- Closes a service hatch in the side of a robot's elbow housing. Behind it lie the clips of a cable coil, which are fastened at assembly and inspected later.
- Datum: the hatch's centre, on its machined face.
- Opening: 86 mm wide, 88 mm high.
- Four M5 threads, 12 deep, at 44 mm to each side and 49 mm above and below the centre.
- The raised face around the opening measures about 108.5 × 116.5 mm.
- No pressure and no load, apart from knocks and weld spatter. The room behind is a cable way, not a grease room.
- It is taken off with a hex key.
- Needed: 400 a year.

With no load and no pressure behind it, a flat sheet is enough. I take 2 mm DC01 steel, which stands up to spatter, cut by laser, tumbled and painted.

At 108 × 116 mm with 10 mm corners it covers the raised face almost to its edge without standing over it, so nothing catches on it. It overlaps the opening by 11 mm at the sides and 14 mm above and below. Four 5.5 mm holes match the threads. M5 screws 12 long pass the 2 mm sheet and leave 10 mm in the aluminium, twice their diameter.

CAD program (build123d, mm):

```python
"""Coil lid."""

import math
from collections import namedtuple
from build123d import *

STOCK = 3                                       # machining stock on castings
LEAD = 0.8                                      # lead-in chamfer of seats and spigots
PITCH = {3: 0.5, 4: 0.7, 5: 0.8, 6: 1, 8: 1.25, 10: 1.5, 12: 1.75, 16: 2, 20: 2.5}
CLEAR = {3: 3.4, 4: 4.5, 5: 5.5, 6: 6.6, 8: 9, 10: 11, 12: 13.5, 16: 17.5}
DRILL_POINT = 140
Seat = namedtuple("Seat", "plane d depth fit", defaults=(True,))                        # a round recess; a fit is H7 and has a lead-in
Land = namedtuple("Land", "plane outline")                                              # a face from which the stock is taken
Arc = namedtuple("Arc", "start end centre radius")                                      # one corner of an outline; radius < 0 turns clockwise


def grid(xs, ys):
    return [(x, y) for x in xs for y in ys]


def outline(*points):
    """A closed outline through corners (x, y) or (x, y, radius)."""
    arcs = []
    for k, point in enumerate(points):
        here, r = Vector(point[:2]), point[2] if len(point) > 2 else 0
        a, b = ((Vector(points[j % len(points)][:2]) - here).normalized() for j in (k - 1, k + 1))
        half = math.acos(max(-1, min(1, a.dot(b)))) / 2
        back, centre = (r / math.tan(half), here + (a + b).normalized() * (r / math.sin(half))) if r else (0, here)
        arcs.append(Arc(here + a * back, here + b * back, centre, -r if a.cross(b).Z > 0 else r))
    return arcs


def box_outline(x0, x1, y0, y1, r=0):
    return outline((x0, y0, r), (x1, y0, r), (x1, y1, r), (x0, y1, r))


def disc(d, x=0, y=0):
    a, b, centre = Vector(x + d / 2, y), Vector(x - d / 2, y), Vector(x, y)
    return [Arc(a, b, centre, d / 2), Arc(b, a, centre, d / 2)]


def sketch(plane, arcs):
    edges = []
    for arc, following in zip(arcs, arcs[1:] + arcs[:1]):
        if arc.radius:
            edges.append(Edge.make_tangent_arc(arc.start, Vector(0, 0, 1 / arc.radius).cross(arc.start - arc.centre), arc.end))
        if (following.start - arc.end).length > 1e-6:
            edges.append(Edge.make_line(arc.end, following.start))
    return plane * Face(Wire(edges))


def prism(plane, arcs, depth, draft=0, mode=Mode.ADD):
    """Extrudes an outline along the plane's normal, or against it if depth is negative."""
    face, way = sketch(plane, arcs), plane.z_dir * math.copysign(1, depth)
    if draft and face.normal_at().dot(way) < 0:
        face = sketch(plane, [Arc(a.end, a.start, a.centre, -a.radius) for a in reversed(arcs)])
    return extrude(face, abs(depth), dir=way, taper=draft, mode=mode)


def turned(profile, plane=Plane.XY, mode=Mode.ADD):
    """Revolves a half section of (radius, height) or (radius, height, corner radius) about the plane's normal."""
    section = Plane(plane.origin, plane.x_dir, -plane.y_dir)
    return revolve(sketch(section, outline(*profile)), Axis(plane.origin, plane.z_dir), mode=mode)


def thread_pitch(holes):
    return holes.fine or PITCH[holes.d]


def pilot(holes):
    """Diameter and full depth of the drill that starts the holes."""
    if holes.kind.startswith("tap"):
        return round(holes.d - thread_pitch(holes) + 0.01, 1), holes.depth + 3 * thread_pitch(holes)
    return (holes.d - 0.3, holes.depth + 2) if holes.kind == "ream" else (holes.d, holes.depth)


def machine(work):
    """Cuts a table of machined features into the piece that is being built."""
    cuts = []
    for feature in work.values():
        if isinstance(feature, Land):
            cuts.append(prism(feature.plane, feature.outline, STOCK + 1.5, mode=Mode.PRIVATE))
        elif isinstance(feature, Seat):
            r, lead = feature.d / 2, LEAD * feature.fit
            mouth = [(r, -lead), (r + lead, 0), (0, 0)] if lead else [(r, 0), (0, 0)]
            cuts.append(turned([(0, -feature.depth), (r, -feature.depth), *mouth], feature.plane, Mode.PRIVATE))
        else:
            (d, depth), r = pilot(feature), feature.d / 2
            section = [(0, -depth - d / 2 / math.tan(math.radians(DRILL_POINT / 2))), (d / 2, -depth)]
            full = feature.depth + (2 * thread_pitch(feature) if feature.kind == "tap through" else 0)
            section += [(d / 2, -full), (r, -full)] if d < feature.d else []
            if feature.sink:
                section += [(r, -feature.sink[1]), (feature.sink[0] / 2, -feature.sink[1])]
            drill = turned([*section, (section[-1][0], 0.5), (0, 0.5)], mode=Mode.PRIVATE)
            cuts += [feature.plane.location * Pos(x, y) * drill for x, y in feature.spots]
    add(cuts, mode=Mode.SUBTRACT)


COVER_T = 2
COIL_LID, COIL_LID_BOLTS = box_outline(-54, 54, -58, 58, 10), grid((-44, 44), (-49, 49))


def screw_holes(d, spots):
    return [disc(CLEAR[d], *spot) for spot in spots]


edge = COIL_LID
holes = screw_holes(5, COIL_LID_BOLTS)
thickness = COVER_T
work = None

with BuildPart() as piece:
    prism(Plane.XY, edge, thickness)
    for hole in holes:
        prism(Plane.XY, hole, thickness, mode=Mode.SUBTRACT)
    if work:
        machine(work)

result = piece.part
```
